This is the finger grip of a winding key for a small clockwork box.
- It joins a round pipe of 5.8 mm diameter. The pipe's domed end has a slit right across it, 1.25 mm wide and 6 mm deep.
- Full winding torque is 0.18 N m, turned by thumb and finger, in either hand.
- The key lies on show beside the box, so the outline should be decorative and kind to the fingers.
- One key goes with each box: 120 a year.

At 15 mm from the axis on each side, 0.18 N m takes 180/30 = 6 N per finger, which is comfortable. So the wing is made about 35 mm wide.

A flat profile suits the slit, and laser-cut C260 brass needs no tool for 120 pieces. At 1.2 mm it slips into the 1.25 mm slit with room for solder. The 6 N act 12 mm outside the pipe on a section about 10 mm high: 72 N mm over 2.4 mm³ is 30 MPa, low for brass.

The lower edge has a straight 6 mm in the middle that lands on the slit's floor and squares the wing to the pipe. From there both sides sweep out in waved curves with rounded tips. One side has a 1.7 mm hole.

The laser leaves the edges square and sharp, which is unkind to fingers that press with 6 N. So before the wing is soldered in, the edges of outline and hole are rounded by 0.3 mm on both faces, which leaves 0.6 mm flat between them; only the straight 6 mm stays square, to sit on the slit's floor.

The part in FreeCAD (millimetres):

```python
"""Key wing, lying flat. The pipe's axis runs along Y, from its open end at y = 0; the slit's floor is at y = 22."""

import math
import FreeCAD as App
import Part
from FreeCAD import Vector

KEY_WING_T = 1.2
KEY_ROUND = 0.3  # takes the laser's sharp edges off, on both faces
KEY_WING = [(0, 22), (3, 22), (6, 21), (10, 22.3), (13, 24.6), (16.5, 24.8), (18, 26.2), (16, 29), (11, 31.6), (5, 32.4), (0, 31.6)]


def rounded(corners):
    """A face through (x, y, radius of that corner)."""
    spots, marks = [Vector(x, y, 0) for x, y, radius in corners], []
    for k, here in enumerate(spots):
        radius = corners[k][2]
        if not radius:
            marks.append((here,))
            continue
        back, on = spots[k - 1] - here, spots[(k + 1) % len(spots)] - here
        half = back.getAngle(on) / 2
        leg = min(radius / math.tan(half), 0.49 * back.Length, 0.49 * on.Length)
        back.normalize()
        on.normalize()
        middle = (back + on).normalize()
        marks.append((here + back * leg, here + middle * (leg * (1 - math.sin(half)) / math.cos(half)), here + on * leg))
    edges = []
    for a, b in zip(marks, marks[1:] + marks[:1]):
        if len(a) == 3:
            edges.append(Part.Arc(*a).toShape())
        edges.append(Part.LineSegment(a[-1], b[0]).toShape())
    return Part.Face(Part.Wire(edges))


# A hollow stands in for the straight 6 mm at first, so that the rounding runs on smoothly
outline = [(0, 23, 6)] + [(x, z, 0 if x == 3 else 6) for x, z in KEY_WING[1:]] + [(-x, z, 0 if x == 3 else 6) for x, z in KEY_WING[-2:0:-1]]
wing = rounded(outline).extrude(Vector(0, 0, KEY_WING_T))
wing = wing.cut(Part.makeCylinder(1.7 / 2, KEY_WING_T, Vector(7.5, 29, 0))).removeSplitter()

# All edges of the bottom and top faces
rims = [e for e in wing.Edges if abs(e.CenterOfMass.z - KEY_WING_T / 2) > KEY_WING_T / 4]
wing = wing.makeFillet(KEY_ROUND, rims)

# fills the hollow: the straight that lands on the slit's floor stays square
wing = wing.fuse(Part.makeBox(6, 2, KEY_WING_T, Vector(-3, 22, 0))).removeSplitter()

result = wing
Part.show(result)
```
